Each landing leg of our camera drone meets its skid at right angles, and this piece joins the two for good. Two go on every aircraft, 4,000 a year.

Let z run up the leg from the skid's axis, and y along the skid; mm.
- Leg: carbon tube, 25 outside and 23 inside, ending at z = 24. A notch 3 wide and 6 deep in its end, on the +y side, sets the skid's direction.
- Skid: an aluminium sleeve 13 across and 200 long, centred on the leg. It holds the skid's tube, which stands on a rubber buffer at each end, 233 to either side of the leg.
- Ground: 11 below the skid's axis. The leg leans 16.5° sideways. The piece shouldn't touch the ground in a gentle landing.

At worst one leg takes 66 N upward and 33 N along the ground in any direction, at ground level. All of it can come on one buffer. Grass, dust and damp are usual.

A permanent joint between two tubes is a job for adhesive, so I mould a tee in PA6-GF30 with a spigot for the leg and a barrel for the sleeve.

The spigot is 22.9 mm across and 22 mm long, with 0.05 mm a side for glue. It is cored to a wall of about 2 mm. It bends most when one buffer takes the whole load and the drag runs along the skid: 66 N × 233 mm + 33 N × 34 mm = 16.5 N m over about 660 mm³, or 25 MPa. Damp PA6-GF30 breaks at about 100 MPa, so the spigot holds. A key 2.9 mm wide stands in the leg's notch. The leg rests on a shoulder slightly wider than the tube.

The barrel is 18 mm across and 40 mm long. Centred on the sleeve it would hang 9 mm down, so I lift it by 0.9 mm. It then clears the ground by 2.9 mm, with 1.6 mm of wall left below the sleeve at mid-length. A hard landing can still bottom on it. The bore widens toward both ends for draft and has lead-ins.

CAD program (CadQuery, mm):

```python
"""Skid tee. Its spigot is bonded into the leg, and its key stands in the leg's notch. Sleeve and skid are centred in the bonding jig."""

import math
import cadquery as cq

DRAFT = 0.6  # degrees, on barrel, bore and core
CORNER_R = 1
SLEEVE_D = 13
LEG_D = 25
LEG_FROM = 24
KEY_W = 3
KEY_DEPTH = 6
TEE_TOP, TEE_HALF, TEE_D, TEE_LIFT = 46, 20, 18, 0.9  # its barrel lies high on the sleeve, to clear the ground


def taper(length):
    return length * math.tan(math.radians(DRAFT))


def tee_room(spigot):
    """Cores the spigot down to the barrel."""
    barrel = (
        cq.Workplane("XZ", origin=(0, 0, TEE_LIFT))
        .circle((TEE_D + 0.1) / 2)
        .extrude(TEE_HALF, both=True)
    )
    return (
        cq.Workplane("XZ")
        .polyline([(0, 6), (6, 6), (spigot - 2.2, LEG_FROM - 6), (spigot - 2.2 + taper(TEE_TOP - LEG_FROM + 6), TEE_TOP), (0, TEE_TOP)])
        .close()
        .revolve(360, (0, 0), (0, 1))
        .cut(barrel)
        .edges("%BSPLINE")
        .fillet(CORNER_R)
    )


outer, spigot, cross = LEG_D / 2 + 0.4, LEG_D / 2 - 1.05, SLEEVE_D / 2 + 0.03

barrel = (
    cq.Workplane("XZ", origin=(0, 0, TEE_LIFT))
    .circle(TEE_D / 2)
    .extrude(TEE_HALF, both=True, taper=DRAFT)
)
key = (
    cq.Workplane("XY", origin=(0, spigot, LEG_FROM))
    .rect(KEY_W - 0.1, 2)
    .extrude(KEY_DEPTH - 2, taper=2)
)
bore = cq.Workplane("XZ").circle(cross).extrude(TEE_HALF, both=True, taper=-DRAFT)

tee = (
    cq.Workplane("XZ")
    .polyline([(0, 3), (7.6, 3), (outer, LEG_FROM - 5), (outer, LEG_FROM), (spigot, LEG_FROM), (spigot, TEE_TOP - 0.6), (spigot - 0.6, TEE_TOP), (0, TEE_TOP)])
    .close()
    .revolve(360, (0, 0), (0, 1))
    .union(barrel)
    .edges("%BSPLINE")
    .fillet(CORNER_R)
    .cut(tee_room(spigot))
    .union(key)
    .cut(bore)
)
for plane, y in (("XZ", TEE_HALF), ("ZX", -TEE_HALF)):  # lead-ins
    tee = tee.cut(
        cq.Workplane(plane, origin=(0, y, 0))
        .circle(cross + taper(TEE_HALF) + 0.3)
        .extrude(0.6, taper=45)
    )

result = tee
```
